The fixed plate of a spring-applied motor brake: a disc is squeezed against it whenever power is off.

Heights start at the friction face and run away from the disc.
- The disc's friction ring is 86 to 112 mm in diameter. Its 80.4 mm collar, with a 2 mm radius at its foot, runs through the plate and turns at up to 4,000 rpm.
- Clamping force: 1,440 N. Torque on this face: 28.5 N m.
- Four M5 button-head screws on a 124 mm circle, at 45° and every 90°, pull the plate onto 9 mm spacers.
- Winding leads pass over the top, 66 mm above the axis, into a duct whose underside is at 64.3 mm.
- Wires lie 9 mm beyond the friction face, and the screw heads (2.75 mm) must stay clear of them.
- The housing's bore is 156 mm.

Yearly need: 2,000.

Flatness matters most here, since a bowed plate would drag on the released disc. The plate is laser-cut from 5 mm mild steel and ground by 0.1 mm on each face, which leaves 4.8 mm.

Between two screws, 88 mm apart, the ring carries a quarter of the force. Taken as a simple beam, 360 N x 88 mm / 8 is 4.0 N m. On the narrowest span, 22 x 4.8 mm at the flat, that gives 47 MPa, so thicker plate is not needed. With the screw heads it takes 7.6 of the 9 mm.

The 84 mm bore clears the collar by 1.8 mm a side, and the radius at its foot by about 1 mm, and still backs the whole friction ring. The outside is 138 mm, with a flat 64 mm above the axis where the leads pass. Four 5.5 mm holes take the screws.

CAD program (CadQuery, mm):

```python
"""Brake end plate."""

import math
import cadquery as cq

CLEARANCE = {4: 4.5, 5: 5.5, 6: 6.6, 8: 9}
BRAKE_D = 138
BRAKE_FLAT = 64
BRAKE_PCD = 124
BRAKE_SCREW = 5
END_PLATE_T = 4.8
END_PLATE_BORE = 84


def polar(radius, degrees):
    return radius * math.cos(math.radians(degrees)), radius * math.sin(math.radians(degrees))


def on_circle(diameter, count, start=0):
    return [polar(diameter / 2, start + 360 * k / count) for k in range(count)]


BRAKE_SCREWS = on_circle(BRAKE_PCD, 4, 45)  # the plate's screws, which pass through the spacers into the brake's body


def brake_plate(bore, thickness):
    flat = (
        cq.Workplane("XY")
        .center(0, BRAKE_FLAT)
        .rect(BRAKE_D, 2 * (BRAKE_D / 2 - BRAKE_FLAT) + 2)
        .extrude(thickness)
        .intersect(cq.Workplane("XY").box(2 * BRAKE_D, BRAKE_D, thickness, centered=(True, False, False))
                   .translate((0, BRAKE_FLAT, 0)))
    )
    return cq.Workplane("XY").circle(BRAKE_D / 2).circle(bore / 2).extrude(thickness).cut(flat)


plate = (
    brake_plate(END_PLATE_BORE, END_PLATE_T)
    .pushPoints(BRAKE_SCREWS)
    .circle(CLEARANCE[BRAKE_SCREW] / 2)
    .cutThruAll()
)

result = plate
```
